This part holds and shields the camera of a racing quadcopter, and guides the battery's nose. Datum: middle of the lower plate's top face, z up, nose toward -y.

- Two knurled posts, 5 mm across, stand at (±10.25, -27) from z 0 to 15. The upper plate is laid on them afterwards.
- Both plates are 2 mm thick and end at y -30.2, over x 8 to 11 on each side.
- The camera is 14 mm wide, with M2 side screws at y -38.2, z 6.8 and a 10 mm lens. It tilts from 35 to 55 degrees up.
- The battery is 21 mm wide and 16 mm high, with its top at z -5 and its nose at y -35.
- A 2 mm hex driver must reach the screws under both posts from below.
- Propeller discs of 76 mm turn about (±53.5, -45), above the lower plate.
- The nose takes 20 N upward, and hard landings.
- 400 a year.

A rigid housing would pass each crash on to the camera, so this one is moulded in soft TPU. Two sleeves with 4.7 mm bores stretch over the 5 mm posts. They fill the 15 mm gap, so the upper plate traps them. The back stands 0.2 mm from the plates' ends and bears on them in a frontal crash.

The camera sits in a 14.4 mm room between 3 mm cheeks. The lens face leans at 48 degrees, 10.4 mm ahead of the pivot, and its 16.6 x 13.6 mm opening clears the lens at both ends of the tilt. A raised rim guards the glass.

Below, a cup narrows from 24.6 mm at its lip to the battery's 21 mm, so that a pack pushed in askew finds its place. Two 3.5 mm slots in the floor let the driver through. At 20.4 mm wide, the pod stays 5 mm from the propeller discs. The outside has 1 degree of draft and the camera's room half a degree.

CAD program (build123d, mm):

```python
"""Camera pod. Its sleeves stretch over the front standoffs; on the way down the soft skirt spreads past the lower plate's lobes."""

from math import cos, radians, sin, tan
from build123d import *

plate_t = 2
lobe_y = 30.2
post_x = 10.25
post_y = 27
post_d = 5
post_l = 15
draft, core_draft = 1, 0.5  # degrees; the shop prints no TPU, so the fittings are moulded
sleeve_d = 7.2
sleeve_grip, bore_lead_in = 0.3, 0.2  # each bore stretches by sleeve_grip over the crests of its standoff's knurl
pack_w, pack_h = 21, 16  # long 3S 450 mAh pack of 63 x 21 x 16
loop_roof = 3
pack_top = -plate_t - loop_roof
pod_w, pod_wall, pod_edge, crown_r, shoulder_r = 20.4, 1.6, 1, 3, 10
nose_y, nose_z, face_angle = -56.3, 2.2, 48
crown_z, crown_w, shoulder_z = 25.5, 13.5, 17
pod_back_y = -lobe_y - 0.2  # in a crash its back bears on the ends of both plates
foot_y, heel_y, foot_z = -36.8, -21.8, -22
skirt_w, skirt_z = 25.8, -3.7
cup_r, cup_lip, cup_headroom = 1, 0.6, 0.5  # the cup narrows from a thin lip to the pack's own width
driver_slot_w, driver_slot_x = 3.5, 10  # lets a 2 mm hex driver through the skirt to the lower front screws
lens_at, lens_l, lens_w = 16.2, 16.6, 13.6  # along the face from the nose
rim_w, rim_h, rim_flare = 1.7, 1.5, 1.2
camera_w = 14.4  # between the sleeves' flats; seat for a standard 14 mm nano camera
pivot_y, pivot_z, pivot_d = -38.2, 6.8, 2.2
pivot_seat_d, pivot_seat_depth, pivot_mouth_d = 4.4, 1.5, 5.4
web_y, web_r, web_angle, web_sunk = -35.2, 11, 30, 0.2  # each sleeve blends into the pod's side along a hollow arc
post_spots = [(-post_x, -post_y), (post_x, -post_y), (post_x, post_y), (-post_x, post_y)]
up_face = Vector(0, cos(radians(face_angle)), sin(radians(face_angle)))
lens = Plane(Vector(0, nose_y, nose_z) + up_face * lens_at, x_dir=up_face, z_dir=(0, -up_face.Z, up_face.Y))
chin = Plane((0, foot_y, foot_z), x_dir=(1, 0, 0), z_dir=(0, nose_z - foot_z, foot_y - nose_y))
cup_y = foot_y + pod_wall
pivot_seats = [Plane((side * pod_w / 2, pivot_y, pivot_z), z_dir=(side, 0, 0)) for side in (1, -1)]


def round_corners(sketch, corners):
    """Rounds the sketch's corner at each (point, radius), and its mirror image across x = 0."""
    for (x, y), radius in corners:
        fillet([sketch.vertices().sort_by_distance((side, y, 0))[0] for side in sorted({x, -x})], radius)


def on_face(z, depth=0):
    """(y, z) on the pod's lens face, or at a depth behind it."""
    return nose_y + (z - nose_z) / tan(radians(face_angle)) + depth / sin(radians(face_angle)), z


def sleeve_bore():
    """The room for a standoff, with a lead-in at each end."""
    r = (post_d - sleeve_grip) / 2
    with BuildPart() as bore:
        with BuildSketch(Plane.XZ):
            Polygon((0, 0), (r + bore_lead_in, 0), (r, 2 * bore_lead_in), (r, post_l - 2 * bore_lead_in),
                    (r + bore_lead_in, post_l), (0, post_l), align=None)
        revolve(axis=Axis.Z)
    return bore.part


def pod_front(inset=0):
    """The pod's outline across its back; with an inset, the outline of the room inside."""
    half, crown, top = (camera_w if inset else pod_w) / 2, crown_w / 2 - inset, crown_z - inset
    with BuildSketch() as front:
        Polygon((half, foot_z - 1), (half, shoulder_z), (crown, top), (-crown, top), (-half, shoulder_z), (-half, foot_z - 1), align=None)
        round_corners(front, [((half, shoulder_z), shoulder_r), ((crown, top), crown_r - inset)])
    return front.sketch


def pod_room():
    """Room for the camera, open toward the board, and the cup for the pack's nose"""
    inside = Axis(chin.offset(pod_wall).origin, chin.y_dir)
    tip = inside.intersect(lens.offset(-pod_wall))
    low = inside.intersect(Plane.XZ.offset(-foot_y))
    with BuildPart() as room:
        extrude(Plane.XZ.offset(post_y) * pod_front(pod_wall), -nose_y - post_y, taper=core_draft)
        extrude(Plane.XZ.offset(post_y) * pod_front(pod_wall), -heel_y - post_y)
        with BuildSketch(Plane.YZ):
            Polygon((tip.Y, tip.Z), (low.Y, low.Z), (heel_y, low.Z), (heel_y, crown_z), on_face(crown_z, pod_wall), align=None)
        extrude(amount=pod_w, both=True, mode=Mode.INTERSECT)
        for y, width, bottom, top in ((cup_y, pack_w, pack_top - pack_h, pack_top + cup_headroom), (heel_y, skirt_w - 2 * cup_lip, foot_z + cup_lip, skirt_z)):
            with BuildSketch(Plane.XZ.offset(-y)):
                with Locations((0, (bottom + top) / 2)):
                    RectangleRounded(width, top - bottom, cup_r)
        loft(ruled=True)
    return room.part


def lens_opening():
    with BuildPart() as opening:
        with BuildSketch(lens.offset(rim_h)):
            SlotOverall(lens_l, lens_w)
        extrude(amount=-rim_h - pod_wall)
    return opening.part


def pivot_hole():
    """Hole and seat for one M2 camera screw, sunk below z = 0."""
    mouth, depth = (pivot_mouth_d - pivot_seat_d) / 2, (pod_w - camera_w) / 2 + pod_wall
    with BuildPart() as hole:
        with BuildSketch(Plane.XZ):
            Polygon((0, 0), (0, -depth), (pivot_d / 2, -depth), (pivot_d / 2, -pivot_seat_depth),
                    (pivot_seat_d / 2, -pivot_seat_depth), (pivot_seat_d / 2, -mouth), (pivot_mouth_d / 2, 0), align=None)
        revolve(axis=Axis.Z)
    return hole.part


side = [(nose_y, nose_z), (foot_y, foot_z), (heel_y, foot_z), (pod_back_y, skirt_z), (pod_back_y, crown_z + 1), on_face(crown_z + 1)]
flare = (skirt_w - pod_w) / 2
toe = skirt_w / 2 - (heel_y - foot_y) * tan(radians(draft))
outside = extrude(Plane.XZ.offset(-pod_back_y) * pod_front(), pod_back_y - nose_y + 1, taper=draft)

with BuildPart() as skirt:  # landing foot, and bumper round the battery's nose
    with BuildSketch(Plane.XY.offset(foot_z)):
        Polygon((toe - 2 * flare, foot_y - 2 * flare), (toe, foot_y), (skirt_w / 2, heel_y),
                (-skirt_w / 2, heel_y), (-toe, foot_y), (2 * flare - toe, foot_y - 2 * flare), align=None)
    extrude(amount=-foot_z)
    with BuildSketch(Plane.XZ):
        Polygon((skirt_w / 2, foot_z), (skirt_w / 2, skirt_z), (skirt_w / 2 + skirt_z, 0),
                (-skirt_w / 2 - skirt_z, 0), (-skirt_w / 2, skirt_z), (-skirt_w / 2, foot_z), align=None)
    extrude(amount=-nose_y, mode=Mode.INTERSECT)
    with BuildSketch(Plane.YZ):
        Polygon(*side, align=None)
    extrude(amount=skirt_w, both=True, mode=Mode.INTERSECT)

with BuildPart() as rim:  # raised guard round the lens
    for height, width in ((-pod_edge, rim_w + rim_flare + pod_edge), (rim_flare, rim_w)):
        with BuildSketch(lens.offset(height)):
            SlotOverall(lens_l + 2 * width, lens_w + 2 * width)
    loft(ruled=True)
    with BuildSketch(lens.offset(rim_flare)):
        SlotOverall(lens_l + 2 * rim_w, lens_w + 2 * rim_w)
    extrude(amount=rim_h - rim_flare)
    add(outside, mode=Mode.INTERSECT)

with BuildPart() as webs:  # sleeves for the front standoffs; their webs run on past the ends of both plates
    with BuildSketch() as plan:
        on_sleeve = Vector(post_x, -post_y) + Vector(sleeve_d / 2, 0).rotate(Axis.Z, -web_angle)
        on_side, inner_x = (pod_w / 2 - web_sunk, web_y), post_x - sleeve_d / 2
        with BuildLine():
            Polyline(on_sleeve, (inner_x, -post_y), (inner_x, web_y), on_side)
            RadiusArc(on_side, on_sleeve, web_r)
        make_face()
        with Locations((post_x, -post_y)):
            Circle(sleeve_d / 2)
        mirror(about=Plane.YZ)
    extrude(amount=post_l)
    with BuildSketch(Plane.XY.offset(skirt_z)):
        add(plan.sketch)
        split(bisect_by=Plane.XZ.offset(-pod_back_y))
    extrude(amount=post_l + plate_t - skirt_z)

with BuildPart() as pod:
    with BuildSketch(Plane.YZ):
        Polygon(*side, align=None)
    extrude(amount=pod_w, both=True)
    add(outside, mode=Mode.INTERSECT)
    chamfer(pod.faces().filter_by(lens).first.edges(), pod_edge)
    add([rim.part, skirt.part, webs.part])
    add([pod_room(), lens_opening()], mode=Mode.SUBTRACT)
    with Locations(*post_spots[:2]):
        add(sleeve_bore(), mode=Mode.SUBTRACT)
    with Locations(*pivot_seats):
        add(pivot_hole(), mode=Mode.SUBTRACT)
    with BuildSketch(Plane.XY.offset(foot_z)):  # these slots also free the skirt's sides from its floor
        with Locations((driver_slot_x, heel_y), (-driver_slot_x, heel_y)):
            SlotCenterToCenter(2 * (post_y + heel_y), driver_slot_w, rotation=90)
    extrude(amount=skirt_z - foot_z, mode=Mode.SUBTRACT)

result = pod.part
```
